A pinion at 75 rpm has to turn a ball feeder's rotor at 22.5 rpm. Design the wheel and the spindle between them. Heights are from the wheel's lower face.

- Pinion: PA6, 15 teeth, module 0.8, 20°, profile shift +0.3, axis 26 mm away, spanning -0.6 to 5.9 mm.
- Bearing: plain ABS bore from 5.4 to 15.5 mm, 10.3 mm wide at the top and 10.5 mm at the bottom, never greased again.
- Thrust washer on top of it, to 17.5 mm, where the rotor sits.
- Rotor socket: 9.25 mm bore with flats 7.25 mm apart at its mouth, both 0.2 mm less at the roof. The roof is at 28 mm and 2 mm thick. One 2.9 x 9.5 mm tapping screw comes down through it.

Torque at the rotor is 0.24 N·m running and 0.5 N·m stalled, in both directions.

Keep within a radius of 22 mm, and no lower than -1 mm, as a gearbox lies at -1.5 mm. Quantity: 20,000 a year.

The ratio 75/22.5 and the 26 mm centre distance lead to 50 teeth, with a profile shift of -0.3 to suit the pinion. The face is 5 mm wide and lies wholly within the pinion's.

Wheel and spindle are one injection moulding. Acetal suits both: it runs dry against the pinion's nylon and against the ABS bore. The 10 mm spindle rubs at π x 10 x 22.5/60 = 12 mm/s. The running tooth force of 0.24 N·m / 20 mm = 12 N over 10 x 10 mm gives 0.12 MPa on average. The teeth pull 8 mm below the bearing's middle, though, which raises the pressure at the bore's lower end to 0.12 x (1 + 6 x 8/10) = 0.7 MPa. At 12 mm/s that makes 0.008 MPa·m/s, under a tenth of the 0.1 or so that dry acetal bears on steel, so it is still gentle for a dry bearing.

Above the washer the spindle steps down to 9 mm with flats 7 mm apart, which drive the rotor in both directions. It ends at 27.5 mm, 0.5 mm short of the socket's roof, so the rotor rests on the washer. The screw bites into a cored hole in its end.

The wheel's web and the spindle's wall are both 2.2 mm, hollowed from below, so that the teeth stay round as the plastic shrinks.

The part in CadQuery (millimetres):

```python
"""Feeder gear."""

import math
import cadquery as cq

WALL = 2.2
DRAFT = 1.0
FINE_DRAFT = 0.6
FREE_DRAFT = 3.0
PILOT_D = 2.3
MODULE = 0.8
FEEDER_TEETH = 50
PROFILE_SHIFT = 0.3
BACKLASH = 0.2
GEAR_WIDTH = 5
FEEDER_GEAR_Z, SPINDLE_D, SPINDLE_FLATS, SPINDLE_TOP = 228.5, 10, 7, 256
BEARING_TOP, THRUST_WASHER = 244, 2
ROTOR_SEAT = BEARING_TOP + THRUST_WASHER


def polar(radius, angle):
    return radius * math.cos(math.radians(angle)), radius * math.sin(math.radians(angle))


def lean(length, draft=DRAFT):
    """How far a drafted face moves sideways over that length."""
    return abs(length) * math.tan(math.radians(draft))


def flatted(diameter, flats, z):
    """A circle with two flats."""
    r, v = diameter / 2, flats / 2
    u = math.sqrt(r**2 - v**2)
    return (
        cq.Workplane("XY", origin=(0, 0, z))
        .moveTo(-u, -v)
        .lineTo(u, -v)
        .threePointArc((r, 0), (u, v))
        .lineTo(-u, v)
        .threePointArc((-r, 0), (-u, -v))
        .close()
    )


def turned(corners):
    """A solid of revolution about z from its half section."""
    return cq.Workplane("XZ").polyline(corners).close().revolve(360, (0, 0), (0, 1))


def gear_face(teeth, shift):
    """Involute spur gear of 20 degrees pressure angle, with a tooth on +x."""
    pressure, pitch_r = math.radians(20), MODULE * teeth / 2
    base_r, root_r, tip_r = pitch_r * math.cos(pressure), pitch_r - MODULE * (1.25 - shift), pitch_r + MODULE * (1 + shift)
    at_pitch = (MODULE * (math.pi / 2 + 2 * shift * math.tan(pressure)) - BACKLASH / 2) / (2 * pitch_r)

    def half_angle(r):
        roll = math.acos(min(base_r / r, 1))
        return math.degrees(at_pitch + math.tan(pressure) - pressure - math.tan(roll) + roll)

    radii, step = (root_r, (root_r + tip_r) / 2, tip_r), 360 / teeth
    face = cq.Workplane("XY").moveTo(*polar(root_r, -half_angle(root_r)))
    for k in range(teeth):
        rising, falling = ([polar(r, k * step + side * half_angle(r)) for r in radii] for side in (-1, 1))
        if k:
            face = face.lineTo(*rising[0])
        face = face.threePointArc(rising[1], rising[2]).lineTo(*falling[2]).threePointArc(falling[1], falling[0])
    return face.close()


shoulder, top = ROTOR_SEAT - FEEDER_GEAR_Z, SPINDLE_TOP - FEEDER_GEAR_Z
recess_r, recess_top = (MODULE * FEEDER_TEETH - 7) / 2, GEAR_WIDTH - WALL
bore_r, bore_top = SPINDLE_D / 2 - WALL, shoulder - 2
pilot_r = PILOT_D / 2

recess = turned([(0, 0), (recess_r + lean(recess_top, FREE_DRAFT), 0), (recess_r, recess_top), (0, recess_top)])
spindle = turned([
    (0, GEAR_WIDTH),
    (SPINDLE_D / 2 + lean(shoulder - GEAR_WIDTH, FINE_DRAFT), GEAR_WIDTH),
    (SPINDLE_D / 2, shoulder),
    (0, shoulder),
])
drive = flatted(SPINDLE_D - 1, SPINDLE_FLATS, shoulder).extrude(top - shoulder, taper=FINE_DRAFT)

# Cored bore from below, meeting the hole for a tapping screw, with a lead-in
bore = turned([
    (0, 0),
    (bore_r + lean(bore_top, FINE_DRAFT), 0),
    (bore_r, bore_top),
    (pilot_r - lean(top - bore_top, FINE_DRAFT), bore_top),
    (pilot_r, top - 0.6),
    (pilot_r + 0.4, top),
    (0, top),
])

result = (
    gear_face(FEEDER_TEETH, -PROFILE_SHIFT)
    .extrude(GEAR_WIDTH)
    .cut(recess)
    .union(spindle)
    .union(drive)
    .cut(bore)
)
```
